- The part stiffens the edge of a machine hood's right side sheet and joins it to roof, rear wall and front door.
- Datum: y = 0 at the hood's front, z = 0 on the floor; depths inward from the side sheet's outer face.
- Side sheet: 2 mm steel, y = 0 to 625, z = 795 to 1805, top corners 45 mm radius.
- Roof, header and rear wall start 50 mm inward. Their M5 screws enter from inside at (y; z): 15; 1600 and 1720. 120, 312.5 and 505; 1790. 610; 835, 1300 and 1700. There is no access for loose nuts.
- Front door, about 4 kg, shared with the other side: M5 pivot at (12; 1527.5).
- A 60 N gas spring acts on a steel pad, 22 mm deep and 28 high, centred at (31; 1163), to be welded on at depth 50.
- 120 a year.

Roof, wall and door all fasten 50 mm inside the side sheet, so the rim has to bridge that depth and offer a face there.

It is one strip of 2 mm DC01, laser-cut, folded and welded to the side sheet, then coated with it. The strip forms a band 48 mm wide round front, top and back, with the sheet's 45 mm corners. On each straight a 42 mm flange turns inward at depth 50. The gas spring's pad reaches y = 42, which sets that width.

A flange can't follow the round corners without crumpling, so each one stops 8 mm before the bend, with a relief slot. The bottom ends stay open.

Nine 6.4 mm holes in the flanges take M5 clinch nuts: eight for roof, header and wall, one for the door's pivot. With band and flange at right angles, the 60 N of the spring works on an angle section, not on a flat strip.

The model, in FreeCAD:

```python
"""Right hood rim. As finished, x runs forward from the hood's front (minus the brief's y), y up from the floor (the brief's z), and z inward from the side sheet's outer face."""

import math
import FreeCAD as App
import Part
from FreeCAD import Vector

SKIN = 2
BACK = 625
DECK = 795
ROOF = 1805
HOOD_R = 45
PILLAR, PILLAR_DEEP = 50, 42
GAP = 2.5
PIVOT_IN, PIVOT_DEEP = 35, 12  # from a door's edge and its face
HEADER_Z = 1565
CLINCH = {3: (4.2, 6.3, 1.5), 4: (5.4, 7.9, 2), 5: (6.4, 8.7, 2), 6: (8.7, 11, 4)}  # hole, body, height


def grid(xs, ys):
    return [(x, y) for x in xs for y in ys]


def drill(sheet, points, z, d, deep):
    return sheet.cut([Part.makeCylinder(d / 2, deep, Vector(x, y, z - deep)) for x, y in points])


def arch(inset):
    """A block with the hood side's outline, drawn in by inset at the walls and roof."""
    block = Part.makeBox(BACK - 2 * inset, ROOF - DECK - inset, PILLAR - SKIN, Vector(inset, DECK, SKIN))
    corners = [e for e in block.Edges if e.BoundBox.ZLength > 1 and e.CenterOfMass.y > ROOF - inset - 0.01]
    return block.makeFillet(HOOD_R - inset, corners)


def flange(sheet, start, length, turn, t, leg, relief=(True, True)):
    """Folds the sheet's top edge inward; inside radius t, with a relief slot at each end.

    At turn 0 the edge runs along +y from start and the flange points to +x.
    """
    place = App.Placement(start, App.Rotation(Vector(0, 0, 1), turn)).toMatrix()

    cuts = [Part.makeBox(t, length, 2 * t, Vector(0, 0, -2 * t))]
    for y in (y for y, cut in zip((-t / 2, length + t / 2), relief) if cut):
        slot = Part.makeBox(t, t, 2.5 * t, Vector(0, y - t / 2, -2.5 * t))
        cuts.append(slot.fuse(Part.makeCylinder(t / 2, t, Vector(0, y, -2.5 * t), Vector(1, 0, 0))))
    sheet = sheet.cut([c.transformed(place) for c in cuts])

    def bend(r):
        """The middle of the bend's arc of radius r."""
        return Vector(2 * t - r * math.sqrt(0.5), 0, -2 * t + r * math.sqrt(0.5))

    outer_foot, outer_top = Vector(0, 0, -2 * t), Vector(2 * t, 0, 0)
    inner_foot, inner_top = Vector(t, 0, -2 * t), Vector(2 * t, 0, -t)
    tip, inner_tip = Vector(leg, 0, 0), Vector(leg, 0, -t)
    section = Part.Wire([
        Part.Arc(outer_foot, bend(2 * t), outer_top).toShape(),
        Part.LineSegment(outer_top, tip).toShape(),
        Part.LineSegment(tip, inner_tip).toShape(),
        Part.LineSegment(inner_tip, inner_top).toShape(),
        Part.Arc(inner_top, bend(t), inner_foot).toShape(),
        Part.LineSegment(inner_foot, outer_foot).toShape(),
    ])
    fold = Part.Face(section).extrude(Vector(0, length, 0))
    return sheet.fuse(fold.transformed(place)).removeSplitter()


FRONT_PIVOT_Z = HEADER_Z - GAP - PIVOT_IN
FRONT_PIVOTS = [(PIVOT_DEEP, FRONT_PIVOT_Z)]
ROOF_SCREWS = [(15, 1600), (15, 1720), *grid((120, BACK / 2, BACK - 120), [ROOF - 15])]
WALL_SCREWS = grid([BACK - 15], (835, 1300, 1700))


def hood_rim():
    """The band round a hood side, with a flange on each straight."""
    rim = arch(0).cut(arch(SKIN))
    top = ROOF - HOOD_R - 8
    rim = flange(rim, Vector(0, DECK, PILLAR), top - DECK, 0, SKIN, PILLAR_DEEP, (False, True))
    rim = flange(rim, Vector(BACK, top, PILLAR), top - DECK, 180, SKIN, PILLAR_DEEP, (True, False))
    rim = flange(rim, Vector(HOOD_R + 8, ROOF, PILLAR), BACK - 2 * (HOOD_R + 8), -90, SKIN, PILLAR_DEEP)
    return drill(rim, ROOF_SCREWS + WALL_SCREWS + FRONT_PIVOTS, PILLAR, CLINCH[5][0], SKIN)


def make_right_hood_rim():
    return hood_rim().mirror(Vector(0, 0, 0), Vector(1, 0, 0))


result = make_right_hood_rim()
Part.show(result)
```
